Under a 20 kg soccer robot's deck, one block has to carry the front ball castor and hold the front of the solenoid kicker. From the deck's underside, the castor's plate sits 48 mm down with a 3 mm levelling shim on top of it; its M5 holes are 34 mm apart across and 28 mm along, centred on the castor's pivot. The kicker's bobbin has a nose 21.9 mm in diameter and 44 mm long, with its axis 28 mm down on the centre line. The coil's flange ends 22 mm behind the pivot, and the ball guide begins 22 mm ahead of it. A shot that misses the ball pushes the flange forward with an estimated 1.7 kN; the castor carries up to 100 N. Five blocks a year.

The block is mostly a spacer with five holes, so it is a 44 mm length sawn from 50 x 45 mm aluminium bar and drilled in a jig. Folded sheet would need a separate support for the bobbin's nose.

The bar's 45 mm height and the 3 mm shim put the castor at its level. A 22 mm bore runs right through, 17 mm above the lower face, and holds the nose over its full 44 mm. The coil's flange bears flat on the rear face, so the shot goes straight into solid metal.

Four 5.5 mm holes on the castor's pattern let the same bolts hold deck, block and castor. They share the 1.7 kN: 425 N each, about 30 MPa of shear in an M5 thread. The push acts 28 mm under the deck, so it also tips the block about its upper front edge with 48 N m. The two rear bolts, 36 mm from that edge, hold this with about 660 N each, 47 MPa of tension. Together that makes about 70 MPa, which is little for a steel bolt. The bolts pass beside the bore with 3.25 mm of wall between, and 6 mm remains under the bore.

CAD program (build123d, mm):

```python
"""Castor block. Carries the front castor; its bore holds the bobbin's nose.

The origin is the middle of its lower face, 45 mm under the deck's underside; y points forward, z up.
deck_top, deck_z, kicker_z and block_z are heights above the floor."""

from build123d import *

clear = {3: 3.4, 4: 4.5, 5: 5.5, 6: 6.6}  # clearance holes by thread
deck_t = 12
deck_top = 125
deck_z = deck_top - deck_t
kicker_z = 85
block_w = 50
block_l = 44
block_h = 45
block_bore = 22
castor_holes = [(x, y) for x in (-17, 17) for y in (-14, 14)]
block_z = deck_z - block_h
CENTRED = (Align.CENTER, Align.CENTER, Align.MIN)
ALONG_Y = Rot(-90, 0, 0)


def pierce(places, d, reach=6):
    """Holes through the sheets that lie within reach of each place."""
    with Locations(*places):
        Hole(d / 2, reach)


with BuildPart() as block:
    Box(block_w, block_l, block_h, align=CENTRED)
    pierce([Pos(0, 0, kicker_z - block_z) * ALONG_Y], block_bore, block_l)
    with Locations(*castor_holes):
        Hole(clear[5] / 2)

result = block.part
```
